- Lets a finger work a tiny slide switch through the floor of a toy's pod.
- Heights from the floor's upper face. The floor is 1.0 mm thick, and the toy stands on a table 4.6 mm below that face.
- Opening in the floor: 4.9 mm along the slide, 2.4 mm across.
- Switch: its body's underside is at +1.1 mm. Its stem points down to -0.4 mm, is 1.3 mm wide and 0.8 mm thick, and travels 1.5 mm, centred on the opening.
- The switch is on an upright board, whose face lies just inside one long edge of the opening. The stem stands 0.3 to 1.1 mm from that face.
- It is dropped in from above before the switch comes down over it, and must not fall out afterwards.
- It must not touch the table.
- 300,000 a year.

The stem is too short and too thin for a finger, so the knob takes it down through the floor. Its body is 3.1 x 2.1 mm and stands 1.7 mm proud of the floor's underside, which leaves 1.9 mm to the table.

Nothing fastens it. A flange, 7 mm long and 0.8 mm thick, lies in the 1.1 mm between floor and switch, with 0.3 mm of play. At each end of the travel it still overlaps the opening by 0.3 mm, so the knob can't drop through.

The stem sits in a notch 1.4 mm wide, open toward the board and at the top, where it flares. The flare takes up 0.35 mm along the slide, but the loose knob can lie up to 1.65 mm from the stem. Across the slide nothing flares, and a knob that lies toward the board is 0.05 mm in its way. So before the board comes down, the stem is set to one end of its travel, and the knob is pushed to the same end of the opening and away from the board. It is then only 0.15 mm off along the slide, and the stem finds the notch. Only 0.05 mm is free on each side, so the knob follows the stem closely.

I mould it in PP, which slides well on the floor. The flat top is the parting face, and the body below tapers away from it.

The part in build123d (millimetres):

```python
"""Switch knob. A button through the pod's floor; its flange lies between floor and switch.
z = 0 is the table, so the floor's upper face is at z = 4.6; y = 0 is the knob's side toward the board."""

from build123d import *

FLOOR_WALL = 1.0
DRAFT = 1.0
LEAD_IN = 0.3
POD_BOTTOM = 3.6
FLOOR = POD_BOTTOM + FLOOR_WALL
BAY_W = 21
BAY_WALL = 1.3
PORT_BOARD = Plane((0, BAY_W / 2 + BAY_WALL + 0.1, FLOOR + 0.1), x_dir=(-1, 0, 0), z_dir=(0, 1, 0))
SWITCH_AT = (-6.5, 2.6)
SWITCH_W = 2.6
SWITCH_H = 1.4
SWITCH_OFFSET = 0.3
STEM_W = 1.3
STEM_OUT = 1.5
KNOB_W, KNOB_T, KNOB_OUT, KNOB_PLAY = 3.1, 2.1, 1.7, 0.1  # it stands KNOB_OUT proud of the pod's floor
KNOB_FLANGE_W, KNOB_FLANGE_T, KNOB_LIFT = 7, 1.5, 0.28  # the flange slides on the floor, with KNOB_LIFT free under the switch
KNOB_TOP = PORT_BOARD.origin.Z + SWITCH_AT[1] - SWITCH_OFFSET - SWITCH_W / 2 - KNOB_LIFT


def knob_notch():
    """The room for the switch's stem, with its lead-in, open upward and toward -Y."""
    half, floor = (STEM_W + KNOB_PLAY) / 2, KNOB_TOP - STEM_OUT - KNOB_PLAY
    side = [(half, floor), (half, KNOB_TOP - LEAD_IN), (half + LEAD_IN, KNOB_TOP)]
    with BuildPart() as notch:
        with BuildSketch(Plane.XZ):
            Polygon(*side, *[(-x, z) for x, z in side[::-1]], align=None)
        extrude(amount=LEAD_IN - SWITCH_H)
    return notch.part


tip, near, notch = POD_BOTTOM - KNOB_OUT, (Align.CENTER, Align.MIN), knob_notch()
with BuildPart() as knob:
    with BuildSketch(Plane.XY.offset(KNOB_TOP)):
        RectangleRounded(KNOB_W, KNOB_T, 0.3, align=near)
    extrude(amount=tip - KNOB_TOP, taper=DRAFT / 2)
    fillet(knob.edges().group_by(Axis.Z)[0], 0.2)
    with BuildSketch(Plane.XY.offset(KNOB_TOP)):
        RectangleRounded(KNOB_FLANGE_W, KNOB_FLANGE_T, 0.5, align=near)
    extrude(amount=FLOOR + 0.02 - KNOB_TOP)
    add(notch, mode=Mode.SUBTRACT)

result = knob.part
```
